Room air for the condenser of a refrigerated bath comes in low at the front of the cabinet, through a washable foam filter. The part wanted here covers that inlet and keeps the filter in place. Heights are from the bench, widths from the cabinet's centre plane.

- Free opening: at least 300 cm², and no way in for a 12 mm test finger.
- The filter is 278 mm wide and 10 mm thick, and reaches from 29 to 253 mm high. It lies between this part and the condenser fins, in a space 10.3 mm deep. No part of the air inlet may lie outside it.
- The side walls offer flat flanges from 159 mm outward, with M4 threads at ±168 mm, 46 and 222 mm high.
- The panel above begins at 256 mm. The underside of the base is at 13 mm.
- Technicians take it off often to wash the filter.
- Dry room air, 5 to 30 °C; occasional splashes.
- Quantity: 2,000 a year.

A flat plate is enough, because the flanges behind it and the filter all meet one plane. It is 1.2 mm DC01, turret-punched with standard tools and powder-coated against splashes.

The air passes 135 upright slots of 7 × 36 mm, in five rows of 27. Together they open 340 cm². Slots at 10 × 40 mm pitch leave 63% open, while 7 mm square holes at 10 mm pitch would leave 49%. The 7 mm width keeps the test finger out.

The slotted field is 267 × 196 mm. The filter covers it with at least 5.5 mm to spare on every side, so no slot opens beside the foam. The plain back of the plate keeps the filter in front of the fins, with 0.3 mm of play.

The plate measures 353.8 × 242 mm. It laps each side flange by 18 mm and stops 1 mm below the panel above. Four M4 screws in 4.8 mm holes free it for washing the filter.

The part in build123d (millimetres):

```python
"""Grille. The origin is the centre of its back face, 134 mm above the bench; +X faces the room and +Z is up."""

from build123d import *

X, Y, Z = Vector(1, 0, 0), Vector(0, 1, 0), Vector(0, 0, 1)
BOTH = (-1, 1)
UP = (Align.CENTER, Align.CENTER, Align.MIN)
T = 1.2
M4_CLEAR = 4.8
COVER_GAP = 0.4  # room for the powder coat and the scatter of the bends
DECK_W = 393
CASE_X = 213.3
CASE_Y = DECK_W / 2 - T - COVER_GAP
FOOT_H = 13
RETURN = 36
VENT = 7
VENT_PITCH = 10
SLOT, SLOT_PITCH, GRILLE_TOP = 36, 40, 255  # height and pitch of the air slots; top edge above the bench
GRILLE_AT = Vector(CASE_X, 0, (FOOT_H + GRILLE_TOP) / 2)
GRILLE_SCREWS = [(Vector(CASE_X + T, 168 * s, z), X) for s in BOTH for z in (46, 222)]


def places(spots, out=0):
    return [Plane(Vector(p) + way * out, z_dir=way).location for p, way in spots]


def pegs(spots, d, start, end, mode=Mode.ADD):
    with Locations(*places(spots, start)):
        Cylinder(d / 2, end - start, align=UP, mode=mode)


def holes(spots, d=M4_CLEAR, start=-3, end=3):
    pegs(spots, d, start, end, Mode.SUBTRACT)


def cutouts(at, way, size, pitch=(0, 0), count=(1, 1)):
    """A grid of square-cornered openings in a wall."""
    with Locations(Plane(at, Y if way.X else X, way)), GridLocations(*pitch, *count):
        Box(*size, 6, mode=Mode.SUBTRACT)


def flange(a, b, height, t, r, lap=0):
    """A bend and its leg on the edge a-b of a sheet that lies to the left of it."""
    edge = Vector(b) - Vector(a)
    section = Plane(Vector(a), edge.cross(Z), -edge)
    with BuildPart() as p:
        with BuildSketch(section), Locations((0, r + t)):
            Circle(r + t)
            Circle(r, mode=Mode.SUBTRACT)
            Rectangle(r + t, r + t, align=(Align.MIN, Align.MAX), mode=Mode.INTERSECT)
        extrude(amount=-edge.length)
        with BuildSketch(section.offset(lap)), Locations((r, r + t)):
            Rectangle(t, height - r - t, align=Align.MIN)
        extrude(amount=-edge.length - 2 * lap)
    return p.part


def tray(length, width, t, walls, up=Z, r=None, lap=0):
    """A folded sheet by its outside sizes; walls are the heights at its -y, +x, +y and -x edges."""
    r = r or t
    y0, x1, y1, x0 = (half - (r + t if h else 0) for half, h in zip((width / 2, length / 2) * 2, walls))
    corners = [(-x0, -y0), (x1, -y0), (x1, y1), (-x0, y1)]
    with BuildPart() as p:
        with BuildSketch():
            Polygon(*corners, align=None)
        extrude(amount=t)
        for k, h in enumerate(walls):
            if h:
                add(flange(corners[k], corners[(k + 1) % 4], h, t, r, lap))
    return Plane((0, 0, 0), Y if up.X else X, up) * p.part


with BuildPart() as p:
    add(tray(2 * CASE_Y - RETURN, GRILLE_TOP - FOOT_H, T, [0] * 4, X))
    cutouts((0, 0, 0), X, (VENT, SLOT), (VENT_PITCH, SLOT_PITCH), (27, 5))
    with Locations(-GRILLE_AT):
        holes(GRILLE_SCREWS)

result = p.part
```
